A grill's fuel door drops forward about its lower edge, and at each side one of these parts carries its pivot and stops it when shut. Datum: the side edge of the panel's opening, on the panel's rear face, at the door's mid-height. The door is 93 mm high, its side lies 1.5 mm inside the opening's edge, and its rear edge stands 25 mm behind the datum face when shut. The pivot is an 8 mm shoulder, 3.5 mm long from the door's side to a 13 mm head; its axis is 11 mm behind the face and 34.5 mm below mid-height. A chute wall stands 29 mm behind the face. The door weighs under 1 kg. The place is hot and sooty. Each grill has a left and a right one, 40,000 a year.

One folded strip does three jobs. A foot 22 mm wide lies on the panel for spot welds, a cheek runs back along the opening's edge to carry the pivot, and a short tab turns inward behind the door as its stop.

The material is 430 stainless, 1.5 mm, which stands the heat unpainted. At this volume it runs in a progressive die and is tumbled to take off burrs.

Cheek and 1.5 mm door gap take 3 mm of the 3.5 mm shoulder, so the door keeps 0.5 mm of side play at each pivot. The hole is 8.4 mm, loose enough for soot. I pierce it at both ends of the cheek, so the same piece turned over serves the other side.

The stop's face is 25 mm back, where the door's edge arrives. It is 24 mm long and clears the chute by more than 2 mm.

The model, in FreeCAD:

```python
"""Door jamb. Foot on the panel, cheek for the pivot, and a stop behind the door."""

import FreeCAD as App
import Part
from FreeCAD import Vector

SIDES = (-1, 1)
SHEET = 1.0
STOUT = 1.5
PIVOT_HOLE = 8.4
FUEL_H = 93
FUEL_DEPTH = 26
FUEL_PIVOT = 12
FUEL_PIN_DZ = FUEL_H / 2 - FUEL_PIVOT


def fold(section, outer, inner, t, length):
    """Folded sheet, centred on the plane, with its bend rounded at the outer and inner corners."""
    outline = Part.makePolygon([Vector(x, y, -length / 2) for x, y in section + section[:1]])
    sheet = Part.Face(outline).extrude(Vector(0, 0, length))
    for corner, radius in ((outer, 2 * t), (inner, t)):
        middle = Vector(*corner, 0)
        edge = min(sheet.Edges, key=lambda e: e.CenterOfMass.distanceToPoint(middle))
        sheet = sheet.makeFillet(radius, [edge])
    return sheet


def relief(t):
    """How far a flange stops short of the outside of the next one."""
    return 2.5 * t


t, back = STOUT, FUEL_DEPTH - SHEET
end = back - relief(t) + t

cheek = fold([(0, end), (0, 0), (22, 0), (22, t), (t, t), (t, end)], (0, 0), (t, t), t, FUEL_H)
stop = fold(
    [(-11, back), (0, back), (0, back / 2), (t, back / 2), (t, back + t), (-11, back + t)],
    (t, back + t),
    (0, back),
    t,
    24,
)
pivots = [
    Part.makeCylinder(
        PIVOT_HOLE / 2, 3 * t, Vector(-t, FUEL_PIVOT - SHEET, s * FUEL_PIN_DZ), Vector(1, 0, 0)
    )
    for s in SIDES
]

result = cheek.fuse(stop).cut(pivots).removeSplitter()
Part.show(result)
```
